The wrist of a small robot arm needs its housing, which swings in the forearm's fork and carries the drive of the tool flange.

Origin: where the bend axis (across) meets the flange axis (down). The fork is 70 mm wide inside, and its back wall leaves a radius of 78 mm free.

On one side the bend reducer's output, 46 mm across, ends 26 mm from the middle. It has eight M3 threads and a 3 mm dowel on a 27 mm circle. The reducer's fixed body, 54 across, comes to 29.5. On the other side goes a bearing hub with a 34 mm pilot and six M3 screws on a 42 mm circle. From below comes the flange drive: a round housing of 55 mm that reaches up to 33 below the origin, on a plate that seats 43 below with four M4 at 30 by 22.5 from the axis. A gear case 38 mm across lies between the hubs. At the bend joint's zero, where the flange axis stands square to the forearm, a 4 mm gauge pin comes through the fork's wall on the hub's side, 26.9 mm ahead of the bend axis (away from the back wall) and 26.9 above it.

The bend joint peaks at 37 N m. Yearly need: 300.

Three drives meet in one hollow body, so I cast it: A356 in sand, on its side, round one core that leaves by the bottom and the hub's opening. Walls are 4 mm, and up to 7.6 mm at front and back, where the barrel about the bend axis bulges out. The thinnest place is right below that axis: 2.1 mm between the reducer's recess and the flange drive's bore. Only 17 mm of the recess's 176 mm rim is under 4 mm there, so the rest holds the web. The body is 67 mm wide and clears the fork by 1.5 mm a side.

The reducer's output enters a 46 mm pilot, 3 mm deep, in a web 6 mm thick. Friction carries the torque: 37 / (8 x 0.15 x 0.0135) = 2.3 kN a screw, which M3 screws of class 12.9 give, and the dowel clocks the joint. A 56 mm recess keeps the wall off the reducer's fixed body.

Those eight screws go in from inside. Their heads span 32.5 mm, so driver and facing cutter reach them through the 34 mm hub opening opposite.

From below, a 55 mm bore centres the flange drive, and the plate's face has four M4 threads. A dome closes the top 73 mm above the axis; its edge swings at 76 mm, inside the free 78. A reamed 4 mm hole on the hub's side takes a gauge pin for the joint's zero.

The model, in build123d:

```python
"""Wrist."""

import functools
import math
from typing import NamedTuple
from build123d import *

PITCH = {2.5: 0.45, 3: 0.5, 4: 0.7, 5: 0.8, 6: 1, 8: 1.25, 14: 1.5}  # ISO metric coarse; M14 is fine, for a screw plug
CLEAR = {2.5: 2.9, 3: 3.4, 4: 4.5, 5: 5.5, 6: 6.6, 8: 9, 10: 11}  # ISO 273, medium


def sign(axis):
    return 1 if axis[0] == "+" else -1


def point(axis, at, spot=(0, 0)):
    return Vector({"X": (at, *spot), "Y": (spot[0], at, spot[1]), "Z": (*spot, at)}[axis[-1]])


def toward(axis, at, spot=(0, 0)):
    """A place whose z looks along that axis."""
    return Plane(point(axis, at, spot), point(axis, 0, (1, 0)), point(axis, sign(axis))).location


def ring(pcd, count, start=0, centre=(0, 0)):
    return polar(pcd / 2, [start + 360 * k / count for k in range(count)], centre)


def polar(radius, angles, centre=(0, 0)):
    return [(centre[0] + radius * math.cos(math.radians(a)), centre[1] + radius * math.sin(math.radians(a))) for a in angles]


def corners(u, v, centre=(0, 0)):
    return [(centre[0] + a * u, centre[1] + b * v) for a, b in ((1, 1), (-1, 1), (-1, -1), (1, -1))]


def turned(*outline):
    """A body of revolution about z, from its outline in radius and height."""
    with BuildPart() as part:
        with BuildSketch(Plane.XZ):
            with BuildLine():
                Polyline(*outline, close=True)
            make_face()
        revolve(axis=Axis.Z)
    return part.part


class Holes(NamedTuple):
    """Drilled, tapped or reamed holes. With a head, "at" is the seat of a counterbore that is cleared "sunk" high."""

    axis: str
    at: float
    spots: list
    d: float
    depth: float
    how: str = "drill"
    head: float = 0
    sunk: float = 0

    def places(self, lift=0):
        return [toward(self.axis, self.at + sign(self.axis) * lift, spot) for spot in self.spots]

    @property
    def core(self):
        return {"drill": self.d, "ream": self.d - 0.2}.get(self.how) or round(self.d - PITCH[self.d], 1)

    @property
    def drilled(self):
        return self.depth + {"drill": 0, "ream": 1}.get(self.how, 2.5 * PITCH.get(self.d, 0))

    def cutters(self):
        top = [(self.head / 2, self.sunk), (self.head / 2, 0), (self.d / 2, 0)] if self.head else [(self.d / 2, self.sunk)]
        pilot = [(self.core / 2, -self.depth), (self.core / 2, -self.drilled)] if self.how != "drill" else []
        hole = turned((0, self.sunk), *top, (self.d / 2, -self.depth), *pilot, (0, -self.drilled))
        return [place * hole for place in self.places()]


def tapped(axis, at, spots, m, depth, sunk=0):
    return Holes(axis, at, spots, m, depth, "tap", 0, sunk)


def clear(axis, at, spots, m, depth, head=0, sunk=0):
    return Holes(axis, at, spots, CLEAR[m], depth, "drill", head, sunk)


class Bore(NamedTuple):
    """A bored seat from its mouth to its floor, with a lead-in chamfer."""

    axis: str
    mouth: float
    floor: float
    d: float
    centre: tuple = (0, 0)
    lead: float = 0.5

    def cutters(self):
        r, depth = self.d / 2, abs(self.mouth - self.floor)
        mouth = [(r + self.lead, 0), (r, -self.lead)] if self.lead else [(r, 0)]
        return [toward(self.axis, self.mouth, self.centre) * turned((0, 0), *mouth, (r, -depth), (0, -depth))]


class Pocket(NamedTuple):
    """A milled floor: all between floor and top is cleared within the box, round a spigot if there is one."""

    axis: str
    floor: float
    top: float
    box: tuple = (-300, 300, -300, 700)
    corner: float = 8
    spigot: float = 0

    def cutters(self):
        cutter = slab(self.axis[1], self.floor, self.top, *self.box, self.corner)
        return [cutter - span(self.axis[1], -900, 900, self.spigot / 2) if self.spigot else cutter]


def machine(*features, tilt=0):
    """Cuts the features from the part that is being built; tilt: the angle about x at which it lies for them."""
    add([Rot(-tilt, 0, 0) * cutter for feature in features for cutter in feature.cutters()], mode=Mode.SUBTRACT)


class Reducer(NamedTuple):
    """A closed strain wave reducer. z = 0 is the flange's lower face; the output looks up."""

    name: str
    ratio: int
    od: float
    flange: float
    pcd: float
    count: int
    screw: int
    body: float
    depth: float
    out_z: float
    out_d: float
    out_pcd: float
    out_count: int
    out_screw: int
    pin: int
    pin_pcd: float
    shaft: float
    bore: float
    in_z: float
    in_d: float
    in_pcd: float
    in_screw: int
    tip: float
    grams: tuple

    @property
    def floor(self):
        """Where the output begins inside the housing."""
        return 2 if self.tip > 0 else self.flange + 2

    @property
    def in_holes(self):
        return ring(self.in_pcd, 6 if self.depth else 4)

    def holes(self, centre=(0, 0)):
        return ring(self.pcd, self.count, 180 / self.count, centre)

    def out_holes(self, centre=(0, 0)):
        return ring(self.out_pcd, self.out_count, 180 / self.out_count, centre)

    def pin_hole(self, axis, at, depth, centre=(0, 0)):
        """In a link, for the dowel that clocks it on the output."""
        return Holes(axis, at, ring(self.pin_pcd, 1, 0, centre), self.pin, depth, "ream")

    def pin_slot(self, axis, at):
        """The same as a slot that points to the axis, so that dowel and pilot go in together."""
        r, half, depth = self.pin_pcd / 2, self.pin / 2, DOWELS[self.pin] / 2 + 1
        return Pocket(axis, at - sign(axis) * depth, at, (r - half - SLOT_PLAY, r + half + SLOT_PLAY, -half, half), half - 0.4)


class CupSet(NamedTuple):
    """A strain wave component set. z = 0 is the circular spline's seat; the cup stands above it, and the input's hub hangs below."""

    name: str
    ratio: int
    od: float
    width: float
    pcd: float
    teeth: float
    cup: float
    boss: float
    boss_t: float
    bore: float
    boss_pcd: float
    hub: float
    hub_l: float
    shaft: float
    grams: tuple

    @property
    def holes(self):
        return ring(self.pcd, 6, 30)

    @property
    def boss_holes(self):
        return ring(self.boss_pcd, 6, 30)

    @property
    def set_screws(self):
        """Of each: its angle, its height, and the radii of its tip and its head."""
        r = self.shaft / 2
        return [(angle, -(self.width + self.hub_l) / 2, tip, tip + 4) for angle, tip in ((0, r - SHAFT_FLAT), (90, r))]


J5_GEAR = Reducer("flat unit 17, 100 to 1, 16 N m", 100, 70, 6, 62, 8, 3, 54, 1, 22, 46, 27, 8, 3, 3, 27, 16, 8, -7, 32, 25.5, 3, -1, (270, 190, 60))
J6_GEAR = CupSet("high-torque cup component set 14, 50 to 1, 7 N m", 50, 50, 6, 44, 35.6, 18.5, 23, 3, 11, 17, 14.6, 10, 6, (45, 18, 27))
PILOT = 3
DOWELS = {3: 10, 4: 10, 6: 16}  # ISO 2338: the length of each size
SLOT_PLAY = 1  # of a dowel that only clocks, either way along its slot
SHAFT_FLAT = 0.5
ZERO_PIN = 4  # a gauge pin goes through the fork's reamed hole into the wrist's at the bend joint's zero
STOCK = 2  # left on faces that are machined
DRAFT = math.tan(math.radians(1.1))  # faces along the pull lean away from the parting
PRINT = 25  # length of a core print
J5_OUT_Y = 26
J5_ZERO = polar(38, [45])
WRIST_R, WRIST_Y, WRIST_BOTTOM, WRIST_WALL, WRIST_IN = 43, 33.5, -43, 4, (-25, 20)
DOME_FOOT, DOME_BROW, DOME_TOP = (WRIST_BOTTOM - 4, 74, 63, 10), (40, 81, 65, 16), (73, 40, 30, 16)  # z, length, width, corner
DOME_CROWN, DOME_LEANS = 1, (15, 30, 45, 60, 72, 83)  # a straight taper up to the brow, then a quarter ellipse
WRIST_BAND = (-35, -24, 37.5, 1.8)  # a shallow band across the front: bottom, top, its floor in the middle, and how far that falls away to the corners
PLATE_SCREWS = corners(30, 22.5)
J6_GEAR_Z = WRIST_BOTTOM - J6_GEAR.width / 2  # the circular spline's seat; the parts of J6 are measured downward from it
INPUT_HOUSING = (55, -13, 27.7, -9)
J5_HUB_PILOT = 34
J5_HUB_SCREWS = ring(42, 6, 30)
WRIST_FLOOR = J6_GEAR_Z - INPUT_HOUSING[1] + 3
WRIST_SIDES = [Pocket(s + "Y", sign(s) * WRIST_Y, sign(s) * 40) for s in "-+"]
WRIST_CLEAR = Bore("+Y", WRIST_Y, J5_OUT_Y + PILOT, J5_GEAR.body + 2)
WRIST_PILOT = Bore("+Y", WRIST_CLEAR.floor, J5_OUT_Y, J5_GEAR.out_d)
WRIST_BOLTS = clear("+Y", J5_OUT_Y, J5_GEAR.out_holes(), 3, 12)
WRIST_PIN = J5_GEAR.pin_hole("+Y", J5_OUT_Y, 11)
WRIST_ZERO_HOLE = Holes("-Y", -WRIST_Y, J5_ZERO, ZERO_PIN, 5, "ream")
WRIST_HUB_SEAT = Bore("-Y", -WRIST_Y, WRIST_IN[0] + 2, J5_HUB_PILOT)
WRIST_HEAD_FACE = Bore("-Y", WRIST_IN[1] - 4, WRIST_IN[1], J5_HUB_PILOT - 0.5, lead=0)
WRIST_HUB_THREADS = tapped("-Y", -WRIST_Y, J5_HUB_SCREWS, 3, 10)
WRIST_SOLE = Pocket("-Z", WRIST_BOTTOM, WRIST_BOTTOM - 6)
WRIST_GEAR_SEAT = Bore("-Z", WRIST_BOTTOM, WRIST_FLOOR + 0.5, INPUT_HOUSING[0])
WRIST_PLATE_THREADS = tapped("-Z", WRIST_BOTTOM, PLATE_SCREWS, 4, 8)


def across(y):
    """A side view, in x and z, at that y."""
    return Plane.XZ.offset(-y)


def along(x):
    """An end view, in y and z, at that x."""
    return Plane.YZ.offset(x)


def level(z):
    """A plan view at that height."""
    return Plane.XY.offset(z)


def span(axis, a, b, radius, centre=(0, 0), taper=0):
    """A cylinder from a to b along X, Y or Z, or a cone that narrows toward b."""
    plane = Plane(point(axis, a, centre), z_dir=point(axis, b - a))
    return Solid.make_cone(radius, radius - taper * abs(b - a), abs(b - a), plane) if taper else Solid.make_cylinder(radius, abs(b - a), plane)


def block(x0, x1, y0, y1, z0, z1):
    (x0, x1), (y0, y1), (z0, z1) = sorted((x0, x1)), sorted((y0, y1)), sorted((z0, z1))
    return Solid.make_box(x1 - x0, y1 - y0, z1 - z0, Plane((x0, y0, z0)))


def slab(axis, a, b, u0, u1, v0, v1, radius, taper=0):
    """A block from a to b along X, Y or Z with the edges along that axis rounded; with taper it narrows toward b."""
    plane, less = {"X": along, "Y": across, "Z": level}[axis], taper * abs(b - a)
    with BuildPart() as part:
        for at, inset in [(a, 0), (b, less)] if taper else [(a, 0)]:
            with BuildSketch(plane(at)):
                with Locations(((u0 + u1) / 2, (v0 + v1) / 2)):
                    RectangleRounded(abs(u1 - u0) - 2 * inset, abs(v1 - v0) - 2 * inset, radius - inset)
        loft(ruled=True) if taper else extrude(amount=(a - b) if axis == "Y" else (b - a))
    return part.part


def drafted(pull, x0, x1, y0, y1, z0, z1):
    """A block that is largest on the parting through the origin, and tapers both ways along the pull."""
    with BuildPart() as part:
        ends, plane, (u0, u1) = ((x0, x1), along, (y0, y1)) if pull == "X" else ((y0, y1), across, (x0, x1))
        for at in (ends[0], 0, ends[1]):
            with BuildSketch(plane(at)):
                with Locations(((u0 + u1) / 2, (z0 + z1) / 2)):
                    Rectangle(abs(u1 - u0) - 2 * DRAFT * abs(at), abs(z1 - z0) - 2 * DRAFT * abs(at))
        loft(ruled=True)
    return part.part


@functools.cache
def wrist_skin(wall=0):
    rows = [(0, *[foot + (brow - foot) * k / 8 for foot, brow in zip(DOME_FOOT, DOME_BROW)]) for k in range(9)]
    for lean in map(math.radians, DOME_LEANS):
        section = [top + (brow - top) * math.cos(lean) for brow, top in zip(DOME_BROW[1:], DOME_TOP[1:])]
        rows.append((lean, DOME_BROW[0] + (DOME_TOP[0] - DOME_BROW[0]) * math.sin(lean), *section))
    with BuildPart() as skin:
        for lean, z, length, width, corner in rows:
            with BuildSketch(level(z - wall * math.sin(lean))):
                inset = wall * math.cos(lean)
                x, y = length / 2 - inset, width / 2 - inset
                with BuildLine():
                    for s in (1, -1):
                        ThreePointArc((s * (x - DOME_CROWN), y), (s * (x + DOME_CROWN), 0), (s * (x - DOME_CROWN), -y))
                        Line((x - DOME_CROWN, s * y), (DOME_CROWN - x, s * y))
                make_face()
                fillet(vertices(), corner - inset)
        loft()
    return skin.part


def wrist_band(wall=0):
    bottom, top, floor, fall = WRIST_BAND
    with BuildPart() as band:
        for y in (-WRIST_Y, 0, WRIST_Y):
            with BuildSketch(across(y)):
                x = floor - wall - fall * abs(y) / PLATE_SCREWS[0][1]
                Polygon((x, bottom), (x + 8, bottom - 6), (x + 8, top + 6), (x, top), align=None)
        loft(ruled=True)
    return band.part


@functools.cache
def wrist_outside():
    with BuildPart() as outside:
        add(wrist_skin())
        for s in (1, -1):
            add(span("Y", 0, s * (WRIST_Y + STOCK), WRIST_R + 0.5, taper=1.5 * DRAFT))
        add(wrist_band(), mode=Mode.SUBTRACT)
        add(drafted("Y", -99, 99, -99, 99, WRIST_BOTTOM - 2.6, DOME_TOP[0] - 0.3), mode=Mode.INTERSECT)
    return outside.part


@functools.cache
def wrist_core():
    with BuildPart() as core:
        add(wrist_skin(WRIST_WALL))
        add(block(-99, 99, -99, 99, -99, WRIST_FLOOR), mode=Mode.SUBTRACT)
        add([span("Y", WRIST_IN[1] - STOCK, 40, J5_GEAR.out_pcd / 2 + 7), span("Y", J5_OUT_Y - 4, 40, J5_GEAR.body / 2 + 5), span("Y", WRIST_IN[0], -40, 27)], mode=Mode.SUBTRACT)
        add([span("Y", WRIST_IN[0] + 1.5, -40, 7, J5_ZERO[0]), wrist_band(WRIST_WALL)], mode=Mode.SUBTRACT)
        add(span("Z", WRIST_FLOOR + 0.5, WRIST_BOTTOM - 40, INPUT_HOUSING[0] / 2 - STOCK) & drafted("Y", -99, 99, -99, 99, WRIST_BOTTOM - PRINT, 0))
        add(span("Y", -20, -WRIST_Y - PRINT, J5_HUB_PILOT / 2 - 1.6, taper=DRAFT))
    return core.part


with BuildPart() as wrist:
    add(wrist_outside())
    add(wrist_core(), mode=Mode.SUBTRACT)
    machine(*WRIST_SIDES, WRIST_CLEAR, WRIST_PILOT, WRIST_BOLTS, WRIST_PIN, WRIST_HUB_SEAT, WRIST_HEAD_FACE, WRIST_HUB_THREADS, WRIST_ZERO_HOLE)
    machine(WRIST_SOLE, WRIST_GEAR_SEAT, WRIST_PLATE_THREADS)

result = wrist.part
```
